This part supports the right half of the lower back in a made-to-measure standing wheelchair, under an 8 mm pad, and takes 250 N rearward. Positions run to the right from the spine's centre plane, up from the middle of the lower back, and forward from the front face of a cross bar. That bar, 30 × 6 mm and 106 mm long on this side, lies 39 mm down, with M4 screws at 52 and 98 mm; a waist bar 44 mm high lies 59 mm up, with M4 screws at the same distances and its rear face 12 mm back at the first and 6 mm back at the second. The waist bar ends at 147 mm, where a 50 mm waist belt leaves it. Fifty are needed a year, to fit each user.

Every user's back differs, so I print the shell in PA12: the shape can change from chair to chair without a tool. It is then painted.

It covers about 130 × 210 mm. The front is hollowed to a 400 mm radius for the back, and the rear bulges. Solid material would be heavy, so the walls are 2.5 mm with 2 mm ribs inside. Two 16 mm holes in the front, under the pad, sit where the ribs cross. Together with the pockets for the bars, they open the cells and let the loose powder out.

Cross bar and waist bar lie in pockets open to the front, with 0.3 mm of play above and below. Behind them, four solid 14 mm columns take heat-set M4 inserts. The outer edge beside the belt is solid too, with a cut-out through which the belt leaves.

The part in FreeCAD (millimetres):

```python
"""Right lumbar shell. x runs to the left from the spine's centre plane, so the part lies at negative x; y runs up and z forward."""

import math
import FreeCAD as App
import Part
from FreeCAD import Vector

UP, DOWN = Vector(0, 0, 1), Vector(0, 0, -1)


def spans(corners):
    """The straights and arcs (start, middle, end) of a closed outline through corners (u, v, radius)."""
    points = [Vector(c[0], c[1], 0) for c in corners]
    count = len(points)
    sides = [points[(k + 1) % count] - points[k] for k in range(count)]
    turns = [sides[k - 1].getAngle(sides[k]) for k in range(count)]
    backs = [c[2] * math.tan(t / 2) for c, t in zip(corners, turns)]
    room = [min(1, 0.97 * sides[k].Length / max(backs[k] + backs[(k + 1) % count], 1e-9)) for k in range(count)]
    backs = [b * min(room[k - 1], room[k]) for k, b in enumerate(backs)]
    out = []
    for k, p in enumerate(points):
        before, after = Vector(sides[k - 1]).normalize(), Vector(sides[k]).normalize()
        if backs[k] > 1e-6:
            middle = p + (after - before).normalize() * (backs[k] * math.tan(turns[k] / 4))
            out.append((p - before * backs[k], middle, p + after * backs[k]))
        a, b = p + after * backs[k], p + sides[k] - after * backs[(k + 1) % count]
        out.append((a, None, b))
    return out


def edges_of(corners):
    return [Part.Arc(a, m, b).toShape() if m is not None else Part.LineSegment(a, b).toShape() for a, m, b in spans(corners)]


def inset(corners, by, least=5):
    """An anticlockwise outline with each side moved inward; by has one size for each side."""
    count = len(corners)
    ways = [(Vector(*corners[(k + 1) % count][:2]) - Vector(*corners[k][:2])).normalize() for k in range(count)]
    out = []
    for k, c in enumerate(corners):
        a, b = ways[k - 1], ways[k]
        move = (b * by[k - 1] - a * by[k]) * (1 / a.cross(b).z)
        out.append((c[0] + move.x, c[1] + move.y, max(c[2] - (by[k - 1] + by[k]) / 2, min(least, c[2]))))
    return out


def on(height):
    """Lays an outline on the surface z = height(u, v)."""
    return lambda u, v: Vector(u, v, height(u, v))


def skin(layers, wall=0.0):
    """A solid ruled through layers (anticlockwise outline, surface) from below upward, closed by the first and last surface.
    With wall, it is the room inside a skin of that thickness."""
    step, fine, margin = 1e-3, 6, 12
    paths = [edges_of(corners) for corners, _ in layers]

    def flat_point(k, span, t):
        edge = paths[k][span]
        return edge.valueAt(edge.FirstParameter + t * (edge.LastParameter - edge.FirstParameter))

    def lift(k, span, t):
        p = flat_point(k, span, t)
        return layers[k][1](p.x, p.y)

    def cap_normal(k, u, v):
        place = layers[k][1]
        return (place(u + step, v) - place(u, v)).cross(place(u, v + step) - place(u, v)).normalize() * (1 if k else -1)

    def point(k, span, t):
        here = lift(k, span, t)
        if not wall:
            return here
        way, flat = lift(k, span, t + step) - here, flat_point(k, span, t)
        below = way.cross(here - lift(k - 1, span, t)).normalize() if k else cap_normal(k, flat.x, flat.y)
        above = way.cross(lift(k + 1, span, t) - here).normalize() if k + 1 < len(layers) else cap_normal(k, flat.x, flat.y)
        return here - (below + above) * (wall / (1 + below.dot(above)))

    def ring(k):
        rows = [[point(k, span, i / fine) for i in range(fine)] for span in range(len(paths[k]))]
        return [row + [rows[(span + 1) % len(rows)][0]] for span, row in enumerate(rows)]

    def curve(row):
        spline = Part.BSplineCurve()
        spline.interpolate(Points=row, Parameters=[float(i) for i in range(fine + 1)])
        return spline.toShape()

    rows = [ring(k) for k in range(len(layers))]
    rims, faces = [[curve(row) for row in layer] for layer in rows], []
    for k in (0, len(layers) - 1):
        us, vs = [c[0] for c in layers[k][0]], [c[1] for c in layers[k][0]]
        grid = [[(min(us) - margin + (max(us) - min(us) + 2 * margin) * i / 12, min(vs) - margin + (max(vs) - min(vs) + 2 * margin) * j / 12) for j in range(13)] for i in range(13)]
        sheet = Part.BSplineSurface()
        sheet.interpolate([[layers[k][1](u, v) - cap_normal(k, u, v) * wall for u, v in row] for row in grid])
        plan = Part.Face(Part.Wire([curve([Vector(p.x, p.y, -600) for p in row]) for row in rows[k]]))
        cap = sheet.toShape().common(plan.extrude(Vector(0, 0, 1200))).Faces[0]
        faces.append(cap)
        for span, row in enumerate(rows[k]):
            middle = Part.Vertex(row[fine // 2])
            rims[k][span] = min(cap.Edges, key=lambda e: e.distToShape(middle)[0])
    for low, high in zip(rims, rims[1:]):
        for a, b in zip(low, high):
            faces.extend(Part.makeRuledSurface(a, b).Faces)
    shell = Part.Shell(faces)
    shell.sewShape()
    solid = Part.makeSolid(shell)
    if not solid.isValid():
        solid.fix(1e-6, 1e-6, 1e-3)
    return solid


def block(x0, x1, y0, y1, z0, z1):
    return Part.makeBox(x1 - x0, y1 - y0, z1 - z0, Vector(x0, y0, z0))


def rod(start, way, d, length):
    return Part.makeCylinder(d / 2, length, Vector(*start), way)


SHELL_INSERT = (5, 10)
BAR_H, BAR_T = 30, 6  # the cross bar's height and thickness
SPINE_PITCH = 49
LUMBAR_MID = 214
LUMBAR_STATIONS = [126 + SPINE_PITCH * k for k in range(4)]
YOKE_H = 44  # the waist bar's height
RIB_L = 212
RIB_SCREWS = (52, 98)
WEBBING_W = 50
WAIST_SCREW = 140
WAIST_BAND_W, WAIST_BAR_END = 15, 147
WAIST_SEATS = [(RIB_SCREWS[0], 0, -12), (RIB_SCREWS[1], 8, -BAR_T)]
SHELL_WALL = 2.5
SHELL_RIB = 2
POWDER_HOLE = 16
LUMBAR_CORNERS = [(34, -106, 5), (156, -70, 36), (165, 20, 400), (156, 96, 30), (34, 107, 5)]
LUMBAR_BEVELS = [15, 11, 11, 14, 7]
LUMBAR_FRONT = (0, 0, 400)
LUMBAR_BACK = (-38, 0, 560, 0, 2500)
LUMBAR_RIM = 5
BAND_TAB = 15
WAIST_BAND_FOOT = 164
WAIST_V = LUMBAR_STATIONS[3] - LUMBAR_MID
LUMBAR_RIB_V = LUMBAR_STATIONS[1] - LUMBAR_MID


def front(u, v):
    u0, w0, r = LUMBAR_FRONT
    return w0 + r - math.sqrt(r * r - (u - u0) ** 2)


def back(u, v):
    depth, u0, across, v0, along = LUMBAR_BACK
    return depth + (u - u0) ** 2 / across + (v - v0) ** 2 / along


def dished(solid):
    """A bevelled shell with a closed face under its pad, hollow but for its ribs and what is listed as solid."""
    layers = [
        (inset(LUMBAR_CORNERS, LUMBAR_BEVELS), on(back)),
        (LUMBAR_CORNERS, on(lambda u, v: front(u, v) - LUMBAR_RIM)),
        (LUMBAR_CORNERS, on(front)),
    ]
    us, vs = [c[0] for c in LUMBAR_CORNERS], [c[1] for c in LUMBAR_CORNERS]
    count = round((max(vs) - min(vs)) / 55)
    rows = [min(vs) + (max(vs) - min(vs)) * k / count for k in range(1, count)]
    keel = min(us) + 43
    ribs = [block(-250, 250, v - SHELL_RIB / 2, v + SHELL_RIB / 2, -90, 90) for v in rows]
    ribs.append(block(keel - SHELL_RIB / 2, keel + SHELL_RIB / 2, -600, 600, -90, 90))
    room = skin(layers, SHELL_WALL).cut(ribs[0].multiFuse(ribs[1:] + solid))
    piece = skin(layers).cut(room)
    return piece.cut([rod((keel, v, front(keel, v) - 6), UP, POWDER_HOLE, 12) for v in rows])  # each opens the cells round it


def boss(u, v, size=14):
    return rod((u, v, -90), UP, size, 180)


def insert_hole(u, v, w, size=SHELL_INSERT):
    return rod((u, v, w + 1), DOWN, size[0], size[1] + 1)


def rib_seat(v, reach, rear, height=BAR_H):
    return block(-reach - 0.5, reach + 0.5, v - height / 2 - 0.3, v + height / 2 + 0.3, rear, 90)


def rib_seats(heights):
    return [rib_seat(v, RIB_L / 2, -BAR_T) for v in heights] + [insert_hole(u, v, -BAR_T) for v in heights for u in RIB_SCREWS]


def yoke_seat(v, rear, seats):
    """The room for the waist bar, whose rear runs through these (u, w)."""
    corners = [*rear, (rear[-1][0], 60), (rear[0][0], 60), rear[0]]
    profile = Part.makePolygon([Vector(u, v - YOKE_H / 2 - 0.3, w) for u, w in corners])
    room = Part.Face(profile).extrude(Vector(0, YOKE_H + 0.6, 0))
    return [room, *[insert_hole(u, v, w) for u, _, w in seats]]


def band_seat():
    return block(WAIST_SCREW - BAND_TAB - 1, WAIST_BAND_FOOT + 12,
                 WAIST_V - WEBBING_W / 2 - 1, WAIST_V + WEBBING_W / 2 + 1,
                 WAIST_BAND_W - 0.3, WAIST_BAND_W + 60)


def make_left_lumbar_shell():
    (_, _, inner), (_, _, outer) = WAIST_SEATS
    shell = dished([block(122, 200, WAIST_V - 29, WAIST_V + 29, -90, 90), *[boss(u, v) for v in (LUMBAR_RIB_V, WAIST_V) for u in RIB_SCREWS]])
    shell = shell.cut(yoke_seat(WAIST_V, [(0, inner), (68, inner), (90, outer), (111, outer), (WAIST_BAR_END + 0.5, 6.7)], WAIST_SEATS) + rib_seats([LUMBAR_RIB_V]))
    return shell.cut(band_seat()).removeSplitter()


part = make_left_lumbar_shell()

result = part.mirror(Vector(0, 0, 0), Vector(1, 0, 0))
Part.show(result)
```
